In a robot's shoulder joint, a crossed-roller bearing carries the arm. Its outer ring must be held in its housing, and the grease kept in.

All heights are from the bearing's outer face:
- Bearing outer ring: 100 mm outside, 85.1 mm inside. It stands 0.1 mm proud of the housing's face.
- Housing: 132 mm across, with eight M5 threads on a 116 mm circle.
- Shaft seal to be held: 80 × 95 × 8 mm, running on an 80 mm sleeve.
- A disc turns with the arm; its face is 13 mm up. Stop blocks on it sweep round outside a 134 mm circle.
- Side loads on the arm tilt the bearing with up to 150 N m.
- Two a year; dusty floors.

One ring can do both jobs: its back clamps the bearing and its front holds the seal. I turn it from 6061, 132 mm across to match the housing and 11 mm thick, which leaves 2 mm to the turning disc.

The back has a 91 mm bore. It covers the bearing's outer ring by more than 4 mm all round and stays clear of the inner one. Because the bearing stands 0.1 mm proud, the ring presses on it before it meets the housing. From the front, a 95 mm seat 8 mm deep takes the seal flush and leaves a 3 mm lip behind it.

The eight M5 heads must not touch the disc, so they sink into 5.5 mm counterbores, with 5.5 mm of metal left below. Under 150 N m the most loaded screw sees 2 × 150 / (8 × 0.058) = 650 N, well within an M5's clamping force.

The model, in build123d:

```python
"""Seal ring. Its back lies on the bearing's outer face, which is at z = 122 here; its front faces +z."""

import math
from dataclasses import dataclass, replace
from build123d import *

LEAD = 0.5  # lead-in chamfer
CLEARANCE = {3: 3.4, 4: 4.5, 5: 5.5, 6: 6.6, 8: 9, 10: 11, 12: 13.5}
COUNTERBORE = {4: 8, 5: 10, 6: 11, 8: 15}
PITCH = {3: 0.5, 4: 0.7, 5: 0.8, 6: 1, 8: 1.25, 10: 1.5, 12: 1.75}
SUNK_HEAD = 2.24  # diameters across
SHOULDER_D = 132
ROLLER_Z = (109, 122)
SEAL_D = 95
SEAL_W = 8
SEAL_RING_T = 11
Z = Vector(0, 0, 1)
HIGH = (Align.CENTER, Align.CENTER, Align.MAX)
CUT = Mode.SUBTRACT


def at(point, way=Z, across=None):
    """A place whose z axis points along way."""
    return Location(Plane(origin=point, x_dir=across, z_dir=way))


def polar(radius, angle):
    return radius * math.cos(math.radians(angle)), radius * math.sin(math.radians(angle))


def bolt_circle(d, count, z, way=Z, start=0):
    return [at((*polar(d / 2, start + 360 * k / count), z), way) for k in range(count)]


def outline(plane, *corners):
    """A polygon of corners (u, v) or (u, v, radius)."""
    points = [c[:2] for c in corners]
    turning = sum(a[0] * b[1] - a[1] * b[0] for a, b in zip(points, points[1:] + points[:1]))
    with BuildSketch(plane) as sketch:
        Polygon(*(points if turning > 0 else points[::-1]), align=None)
        for u, v, *radius in corners:
            if radius and radius[0]:
                fillet(sketch.vertices().sort_by_distance((u, v, 0))[0], radius[0])
    return sketch.sketch


def half_section(*corners):
    """The half section of a round piece, of corners (diameter, z) or (diameter, z, chamfer)."""
    spots, points = [Vector(c[0] / 2, c[1]) for c in corners], []
    for k, corner in enumerate(corners):
        here, neighbours = spots[k], (spots[k - 1], spots[(k + 1) % len(spots)])
        points += [here + (n - here).normalized() * corner[2] for n in neighbours] if len(corner) > 2 else [here]
    return outline(Plane.XZ, *((p.X, p.Y) for p in points))


def drill(places, d, depth):
    with Locations(*places):
        Cylinder(d / 2, depth, align=HIGH, mode=CUT)


def countersink(places, d):
    with Locations(*places):
        Cone(0, d / 2, d / 2, align=HIGH, mode=CUT)


@dataclass
class Screws:
    """A pattern of like screws. The places are the heads' seats; grip is what lies between a seat and the thread."""

    kind: str
    d: int
    length: int
    grip: float
    places: list

    @property
    def name(self):
        return f"{self.kind} screw M{self.d}x{self.length}"

    @property
    def mouths(self):
        return [p * Pos(0, 0, -self.grip) for p in self.places]

    @property
    def depth(self):
        return math.ceil(self.length - self.grip + 2 * PITCH[self.d])

    def moved(self, *frames):
        return replace(self, places=[f * p for f in frames for p in self.places])

    def mirrored(self, plane):
        flip = lambda v: v - plane.z_dir * (2 * v.dot(plane.z_dir))
        return replace(self, places=[at(flip(p.position), flip(Plane(p).z_dir)) for p in self.places])

    def threads(self):
        return [{"male": False, "d": self.d, "pitch": PITCH[self.d], "from": xyz(m), "to": xyz(m * Pos(0, 0, -self.depth))} for m in self.mouths]


def clear(screws, sunk=0):
    """Clearance holes, with their countersinks, or counterbores that deep."""
    drill(screws.places, CLEARANCE[screws.d], screws.grip)
    if screws.kind == "Countersunk":
        countersink(screws.places, SUNK_HEAD * screws.d)
    if sunk:
        drill([p * Pos(0, 0, sunk) for p in screws.places], COUNTERBORE[screws.d], sunk)


def xyz(place):
    return [round(v, 3) for v in (place.position if isinstance(place, Location) else Vector(place))]


SEAL_RING_SCREWS = Screws("Cap", 5, 16, SEAL_RING_T - 5.5, bolt_circle(116, 8, ROLLER_Z[1] + SEAL_RING_T - 5.5))

z0, z1 = ROLLER_Z[1], ROLLER_Z[1] + SEAL_RING_T
with BuildPart() as ring:
    revolve(half_section((91, z0, 0.3), (SHOULDER_D, z0, LEAD), (SHOULDER_D, z1, LEAD), (SEAL_D, z1, LEAD), (SEAL_D, z1 - SEAL_W), (91, z1 - SEAL_W)), Axis.Z)
    clear(SEAL_RING_SCREWS, 5.5)

result = ring.part
```
